- Stiffens the battery hatch of a survey drone near its front. The hatch is held only at its two ends, and its long edges must stay down on a foam seal.
- Position: front face at y = -430 (y runs aft). The fuselage widens toward the rear here.
- It is bonded to the hatch's inside. The hatch's outer surface follows the fuselage's outline, which at this station has a half width of 97 mm at the shells' seam and a height of 81 mm above it. The hatch's side edges lie 37 mm above the seam, 88 mm from the middle, and the hatch is 1.3 mm thick.
- With the hatch shut, the bow hangs in an opening that is 154 mm wide here.
- Load: a third of the suction on the hatch, about 9 N, plus the foam's push.
- Damp air, -10 to +40 °C. 60 needed a year.

An arch on edge is a light way to stop a thin curved cover from flattening. I cut it by laser from 3 mm plywood, which bonds well and needs no tool, and seal it against damp.

- **Outer curve:** follows the hatch's inside with 0.1 mm for glue. It is taken at the front face, the smaller end, so the bow never stands proud of the curve it is glued to.
- **Depth:** the inner curve lies 16 mm below the hatch's inside. Bending stiffness grows with the cube of depth, so this does far more than a thicker plate would.
- **Width:** 146 mm, cut off square. That leaves 4 mm to the opening on each side, so the hatch can be lifted and drawn out at a slant without catching.

The part in build123d (millimetres):

```python
"""Hatch bow A, lying flat: x runs across the fuselage, y is the height above the shells' seam, and the front face is on top, at z = 3."""

import math
from typing import NamedTuple
from build123d import *

CUT, KEEP = Mode.SUBTRACT, Mode.INTERSECT
UP, DOWN = 1, -1
PLY = 3
DRAFT = 0.05  # slope of formed walls
NOSE, NOSE_SEAM, TAIL_SEAM, TAIL_END = -655, -527, 646, 964
GIRTHS = [  # station, half width, depth below and height above the datum
    (NOSE, 0, 0, 0), (-640, 33, 28, 25), (-600, 60, 51, 46), (NOSE_SEAM, 84, 72, 66), (-430, 97, 87, 81),
    (-310, 104, 96, 91), (-170, 107, 100, 96), (-20, 107, 101, 96), (150, 103, 98, 92), (320, 95, 90, 84),
    (480, 85, 78, 74), (TAIL_SEAM, 70, 62, 62), (810, 50, 46, 46), (TAIL_END, 28, 28, 28)]
FULL_TOP, FULL_BELLY, FLANK_LEAN = 2.2, 2.6, 0.04
SHELL = 1.3


class Hatch(NamedTuple):
    front: float
    rear: float
    edge: float  # height of its side edges
    opening: tuple  # station and half width of the hole under it
    clip: tuple  # station, angle round the girth, length and width of its toe clips


BATTERY_HATCH = Hatch(NOSE_SEAM, -188, 36, ((-512, 58), (-436, 77), (-202, 80)), (NOSE_SEAM, 38, 36, 18))
REAR_HATCH = Hatch(236, 490, 42, ((251, 72), (475, 55)), (494, 42, 24, 20))
HATCH_BOWS, HATCH_BOW_DEPTH = (-430, -330, -230, 275, 375), 16  # they keep the hatches' edges down on the foam
sin, cos, tan = (lambda a, f=f: f(math.radians(a)) for f in (math.sin, math.cos, math.tan))


def lines(*points):
    return [Edge.make_line(a, b) for a, b in zip(points, points[1:])]


LINES = Edge.make_spline([row[1:] for row in GIRTHS], parameters=[math.sqrt(row[0] - NOSE) for row in GIRTHS]).geom_adaptor()


def girth(y, inset=0.0):
    """Half width, depth and height at a station, so far inside the skin."""
    sizes = lambda s: Vector(LINES.Value(math.sqrt(s - NOSE)))
    return [v - inset * math.hypot(1, slope) for v, slope in zip(sizes(y), (sizes(y + 0.05) - sizes(y - 0.05)) * 10)]


def skin_point(y, angle, inset=0.0):
    """Angle 0 is the right flank, 90 the spine, -90 the keel."""
    half, depth, height = girth(y, inset)
    fade = min(1, (TAIL_END + 20 - y) / 200)  # the tail cone ends round
    full, high = (FULL_TOP, height) if sin(angle) >= 0 else (FULL_BELLY, depth)
    full = 2 + (full - 2) * fade * (2 - fade)
    reach = (abs(cos(angle)) ** full + abs(sin(angle)) ** full) ** (-1 / full)
    z = high * sin(angle) * reach
    return Vector((half - FLANK_LEAN * abs(z)) * cos(angle) * reach, y, z)


def girth_wire(y, inset=0.0, side=0, drop=0.0):
    arcs = [Edge.make_spline([skin_point(y, s * 9 * k, inset) for k in range(21)], parameters=list(range(21))) for s in ([side] if side else [UP, DOWN])]
    if not side:
        return Wire(arcs)
    right, left = arcs[0] @ 0, arcs[0] @ 1
    skirt = [p + Vector(math.copysign(2 * DRAFT * drop, p.X), 0, -side * drop) for p in (left, right)] if drop else []
    return Wire([*arcs, *lines(left, *skirt, right)])


def girth_face(y, inset):
    return Face(Plane.XZ.offset(-y).to_local_coords(girth_wire(y, inset)))


y = HATCH_BOWS[0]

hatch, station = (BATTERY_HATCH, y) if y < 0 else (REAR_HATCH, y + PLY)
(y0, x0), (y1, x1) = hatch.opening[-2:]
with BuildPart() as part:
    with BuildSketch():
        add(girth_face(station, SHELL + 0.1))
        add(girth_face(station, SHELL + HATCH_BOW_DEPTH), mode=CUT)
        with Locations((0, 70)):
            Rectangle(2 * (x0 + (x1 - x0) * (y - y0) / (y1 - y0) - 4), 80, mode=KEEP)
    extrude(amount=PLY, dir=(0, 0, 1))

result = part.part
```
